Job: end the forward travel of a router's gantry on the left side, and work its limit switch just before that.

It mounts on the outer face of an upright steel flange with two tapped M3 holes, one 50 mm above the other. Take the lower hole as datum. The flange is flat from 7.5 mm in front of the line of holes to 4 mm behind it. The gantry's side plate must stop 9 mm behind the line of holes. Its edge arrives 2.8 to 9.2 mm outboard of the flange, from 15 to 46 mm above datum. The switch lever rides with it, 14.7 to 18.7 mm outboard and 41 mm up, and needs the same flat face.

A moving cable chain passes 21.7 mm outboard, and a tray floor lies 10 mm below datum. The motor can push with 86 N. 1,000 a year.

One flat face has to meet both the plate and the lever, and it must stand square to the flange. That is an angle: 1.9 mm DC01 sheet, laser-cut, bent once and powder coated.

The leg lies on the flange with two 3.4 mm holes, 9 mm from the stop face. The wing reaches 19.8 mm outboard, which covers the lever by 1.1 mm and leaves 1.9 mm to the cable chain. Its lower edge is 9 mm below datum, 1 mm clear of the tray.

The angle is 64 mm high, so the bend is long and stiff. With 86 N acting about 5 mm from the leg, the stress there is 86 x 5.1 / (64 x 1.9² / 6) = 11 N/mm². The upper outer corner has a 12 mm radius.

The model, in build123d:

```python
"""Front stop. The left one; it also trips the limit switch."""

from build123d import *

CLEAR = {2.5: 2.7, 3: 3.4, 4: 4.5, 5: 5.5}
SHEET, SHEET_R = 1.9, 1  # sheet thickness and inner bend radius
MODULE = 20
FOOT_H = 12
FRAME_W, FRAME_L = 530, 520
BASE_Z = FOOT_H + MODULE / 2
RAIL_Z = 72
CORNER_T, CORNER_R = 2.66, 1.5
CORNER_FLANGE_HOLE = 9
CORNER_ROUND = 2
CORNER_X = FRAME_W / 2 + CORNER_R + CORNER_T
STOP_Y, STOP_X, STOP_LEG = 242, 289, 16  # both side plates meet their stops at once
STOP_Z, STOP_ROUND = (13, 77), 12
RIGHT_STOP_X = 276
STOP_SCREW_Z = (BASE_Z, RAIL_Z)
HIGH = (Align.CENTER, Align.CENTER, Align.MAX)
XP = (1, 0, 0)
YP = (0, 1, 0)
YN = (0, -1, 0)
ZP = (0, 0, 1)


def at(origin, z=ZP, x=None):
    """The place at origin whose z, and x if it matters, point as given."""
    return Location(Plane(origin, x_dir=x or (YP if z[0] else XP), z_dir=z))


def hole(d, depth):
    """A flat-bottomed hole down from each current place."""
    Cylinder(d / 2, depth, align=HIGH, mode=Mode.SUBTRACT)


def outline(corners):
    """A face through corners (x, y) or (x, y, radius), which run anticlockwise."""
    with BuildSketch(mode=Mode.PRIVATE) as sketch:
        Polygon(*[corner[:2] for corner in corners], align=None)
        for x, y, *radius in corners:
            if radius:
                fillet(sketch.vertices().sort_by_distance((x, y, 0))[0], radius[0])
    return sketch.sketch


def bend(t, r, start, way, up, width):
    """A quarter bend of sheet. It starts at the middle of an edge of the inner face, runs on along way and turns toward up."""
    with BuildPart(mode=Mode.PRIVATE) as part:
        with BuildSketch(Plane(Vector(start) + Vector(up) * r, x_dir=way, z_dir=Vector(way).cross(Vector(up)))):
            Circle(r + t)
            Circle(r, mode=Mode.SUBTRACT)
            Rectangle(r + t, r + t, align=(Align.MIN, Align.MAX), mode=Mode.INTERSECT)
        extrude(amount=width / 2, both=True)
    return part.part


STOP_HOLE = FRAME_L / 2 - CORNER_FLANGE_HOLE - STOP_Y
STOP_WINGS = {-1: (STOP_X - CORNER_X, STOP_ROUND), 1: (RIGHT_STOP_X - CORNER_X, CORNER_ROUND)}  # reach and upper corner, left and right


def front_stop(reach, corner):
    """The side plate meets its face on y = 0; its leg lies on x = 0, on the upright flange. Outboard is -x and forward is -y.
    z counts from the floor, so the lower hole, the brief's datum, is at z = 22."""
    low, high = STOP_Z
    knee = SHEET + SHEET_R
    with BuildPart(mode=Mode.PRIVATE) as stop:
        wing = outline([(-reach, low, CORNER_ROUND), (-knee, low), (-knee, high), (-reach, high, corner)])
        extrude(Plane.XZ * wing, amount=SHEET)
        add(bend(SHEET, SHEET_R, (-knee, -SHEET, (low + high) / 2), XP, YN, high - low))
        leg = outline([(-STOP_LEG, low, CORNER_ROUND), (-knee, low), (-knee, high), (-STOP_LEG, high, CORNER_ROUND)])
        extrude(Plane.YZ * leg, amount=-SHEET)
        with Locations(*[at((0, -STOP_HOLE, z), XP) for z in STOP_SCREW_Z]):
            hole(CLEAR[3], SHEET)
    return stop.part


with BuildPart() as stop:
    add(front_stop(*STOP_WINGS[-1]))

result = stop.part
```
